A drone's camera tilts between the two arms of a fixed yoke. This part joins the servo inside the camera to one arm, and carries that side of the camera. Depths count inward from the arm's outer face, along the tilt axis.

- The yoke's arm is a disc 23 mm across. It has a 15 mm recess down to 2.7 mm, then a 7.9 mm hole with one flat, 3.45 mm from the axis, down to 4.2 mm.
- The camera's wall begins at 6 mm, is 1.2 mm thick, and turns on this part with a 6.85 mm hole.
- The servo's face is at 8.6 mm. Its spline points outward, 3.4 mm long, with 15 teeth, 3.9 mm over the tips and 3.4 mm at the roots.
- Servo torque: up to 0.03 N m, without backlash at the spline. The camera weighs under 30 g and tilts 90°.
- It goes in from outside, after the camera is in place, and covers the recess.
- 50,000 a year.

Since the part enters from outside, every step on it gets smaller inward. A cap 18 mm across and 3 mm high covers the recess and rests on the arm's outer face. From it a spigot runs in, first about 8.2 mm across, then 7.8 mm with a flat that keys it in the yoke, then a 6.65 mm journal for the camera.

The loads are small: the flat resists turning at its ends, 1.9 mm from its middle, so 0.03 N m gives about 16 N there, and the camera weighs 0.3 N. Moulded ABS is enough, and it can be glued into the yoke.

The spigot ends 0.2 mm before the servo's face. Its toothed socket is 0.03 mm tighter than the spline, so it presses on without backlash. It is 3.6 mm deep, so the spline never bottoms, and a tapered mouth guides the teeth in. Cap and spigot are both cored from the inner side, which leaves the outer face closed and limits sink.

The model, in CadQuery:

```python
"""Drive cap. Bears on the yoke's outer face at z = 0; z points outward, so the brief's depths are negative here. The plain one takes the servo's spline, and the slotted one passes the camera's leads."""

import math
import cadquery as cq

WALL = 1.2  # shells
DRAFT = 0.7
CASE_W = 30
YOKE_IN = 16.8
YOKE_OUT = 21
CAP_D, CAP_T, JOURNAL_D, KEY_D, KEY_FLAT = 18, 3, 6.6, 7.8, 3.4
SPLINE_D, SPLINE_ROOT, SPLINE_TEETH, SPLINE_L = 3.9, 3.4, 15, 3.4  # micro servo spline A15T
SPLINE_SOCKET, SPLINE_MOUTH = SPLINE_L + 0.2, 0.7  # in the drive cap: deeper than the spline is long, behind a tapered mouth
SERVO_Y = (-12.4, -7, 4.6)


def tan(degrees):
    return math.tan(math.radians(degrees))


def polar(r, degrees):
    return (r * math.cos(math.radians(degrees)), r * math.sin(math.radians(degrees)))


def post(d, z0, z1, angle=DRAFT):
    """A round boss or core, d across at z0 and narrowing toward z1."""
    at, way, high = cq.Vector(0, 0, z0), cq.Vector(0, 0, z1 - z0), abs(z1 - z0)
    if angle:
        solid = cq.Solid.makeCone(d / 2, d / 2 - high * tan(angle), high, at, way)
    else:
        solid = cq.Solid.makeCylinder(d / 2, high, at, way)
    return cq.Workplane(obj=solid)


def key(d, z0, z1, angle):
    """A post with a flat on its -y side, drafted like the round."""
    flat = -KEY_FLAT + (KEY_D - d) / 2
    keep = (
        cq.Workplane("YZ")
        .polyline([(flat, z0), (6, z0), (6, z1), (flat + abs(z1 - z0) * tan(angle), z1)])
        .close()
        .extrude(6, both=True)
    )
    return post(d, z0, z1, angle).intersect(keep)


def spline_shape(more=0):
    return [polar(((SPLINE_ROOT if k % 2 else SPLINE_D) + more) / 2, 180 * k / SPLINE_TEETH) for k in range(2 * SPLINE_TEETH)]


slotted = False

seat, shoulder, tip = (y - YOKE_OUT for y in (YOKE_IN + 1.5, CASE_W / 2 + 0.4, 0.2 - SERVO_Y[0]))
cap = post(CAP_D, 0, CAP_T, 2).faces(">Z").edges().chamfer(0.9)

# spigot
cap = (
    cap.cut(post(CAP_D - 3, -0.1, CAP_T - WALL, 5))
    .union(key(KEY_D + 0.5, CAP_T - 1, seat, 1))
    .union(key(KEY_D, seat, shoulder, 0))
    .union(post(JOURNAL_D + 0.05, shoulder, tip))
    .faces("<Z")
    .edges()
    .chamfer(0.3)
)

if slotted:
    slot = (
        cq.Workplane("XY", origin=(0, 0, tip - 0.1))
        .center(0, 2.5)
        .rect(2.8, 5)
        .extrude(CAP_T - WALL - tip + 0.1, taper=DRAFT)
    )
    cap = cap.cut(post(SPLINE_D, tip - 0.1, CAP_T - WALL)).cut(slot)
else:
    socket = (
        cq.Workplane("XY", origin=(0, 0, tip - 1))
        .polyline(spline_shape(-0.03))
        .close()
        .extrude(SPLINE_SOCKET + 1)
    )
    cap = (
        cap.cut(socket)
        .cut(post(SPLINE_ROOT - 0.2, tip + SPLINE_SOCKET, CAP_T - WALL, 1))
        .cut(post(SPLINE_D + 0.6, tip - 0.1, tip + SPLINE_MOUTH, 18))
    )

result = cap
```
